Please design the centre bearing of an aluminium centrifuge lid, 600 a year. It guides the lid's knob, seals the lid to the rotor's centre post, and takes the push when the knob jacks the lid off its seals, about 180 N.

Heights are from the lid's landing face. The lid is 9 mm thick at the centre, from +9 to +18 mm, with a 30 mm hole. The post has a 25.4 mm sealing neck from −3 to +3.2 mm, narrowing to a top at +7 mm. The knob's shank is 16 mm in diameter above +7.5 mm. It carries a 1 mm circlip whose top is at +9.5 mm when tight; the knob must rise 1 mm before that circlip lifts the lid. Fitting pliers need 23.8 mm round it. Another circlip sits above the lid, its underside at +18.2 mm. Expect spills, grease and steam at 121 °C.

A turning steel shank and a hard circlip would wear bare aluminium, so the bush is stainless. The loads are small, and 303 machines easily. Socket, seal groove and journal bore are all turned in one chucking, which keeps them concentric.

It presses in from below with 0.04 mm of grip on 30 mm. A 34 mm flange stops it against the lid's underside, so jacking pushes the flange into the lid and never works the press fit loose.

The socket is 25.6 mm wide: 0.2 mm over the post's neck, and enough for the pliers. It ends at +10.5 mm, exactly 1 mm above the circlip. A groove at +2 mm, 28.6 mm across and 2.7 mm wide, squeezes a 2 mm O-ring to 1.6 mm, or 20%. The journal bore is 16.2 mm, for a free fit, and the top stops at +17.8 mm, below the lid's face and clear of the upper circlip.

The model, in OpenSCAD:

```openscad
// Lid bush.

$fn = 96;

EDGE = 0.5;  // broken edges
HUB_NECK_D = 25.4;
LID_TOP = 18;
LID_CEILING = 9;
LEAD_IN = 0.3;
BUSH_D = 30;
BUSH_GRIP = 0.04;
BUSH_TOP = LID_TOP - 0.2;
BUSH_FLANGE_D = 34;
BUSH_FOOT = -1;
SOCKET_D = HUB_NECK_D + 0.2;
HUB_SQUEEZED = 1.6;
HUB_GLAND_W = 2.7;
HUB_SEAL_Z = 2;
JOURNAL_BORE = 16.2;
SNAP_Z = 9;
SNAP_T = 1;
KNOB_FLOAT = 1;  // the knob's rise before the lower circlip lifts the lid
HUB_GLAND_D = HUB_NECK_D + 2 * HUB_SQUEEZED;
SOCKET_TOP = SNAP_Z + SNAP_T / 2 + KNOB_FLOAT;

// Half section of a turned piece. A corner is [diameter, z].
module outline(corners) {
    polygon([for (c = corners) [c[0] / 2, c[1]]]);
}

BUSH_OUTSIDE = [
    [BUSH_D - EDGE, BUSH_TOP],
    [BUSH_D + BUSH_GRIP, BUSH_TOP - 1],
    [BUSH_D + BUSH_GRIP, LID_CEILING],
    [BUSH_FLANGE_D, LID_CEILING]
];
BUSH_END = [
    [BUSH_FLANGE_D, BUSH_FOOT + EDGE],
    [BUSH_FLANGE_D - 2 * EDGE, BUSH_FOOT]
];
BUSH_SOCKET = [
    [SOCKET_D + 2 * LEAD_IN, BUSH_FOOT],
    [SOCKET_D, BUSH_FOOT + LEAD_IN],
    [SOCKET_D, SOCKET_TOP],
    [JOURNAL_BORE + 2 * LEAD_IN, SOCKET_TOP],
    [JOURNAL_BORE, SOCKET_TOP + LEAD_IN],
    [JOURNAL_BORE, BUSH_TOP]
];

module bush() {
    rotate_extrude()
        difference() {
            outline(concat(BUSH_OUTSIDE, BUSH_END, BUSH_SOCKET));
            translate([0, HUB_SEAL_Z])
                square([HUB_GLAND_D, HUB_GLAND_W], center = true);
        }
}

bush();
```
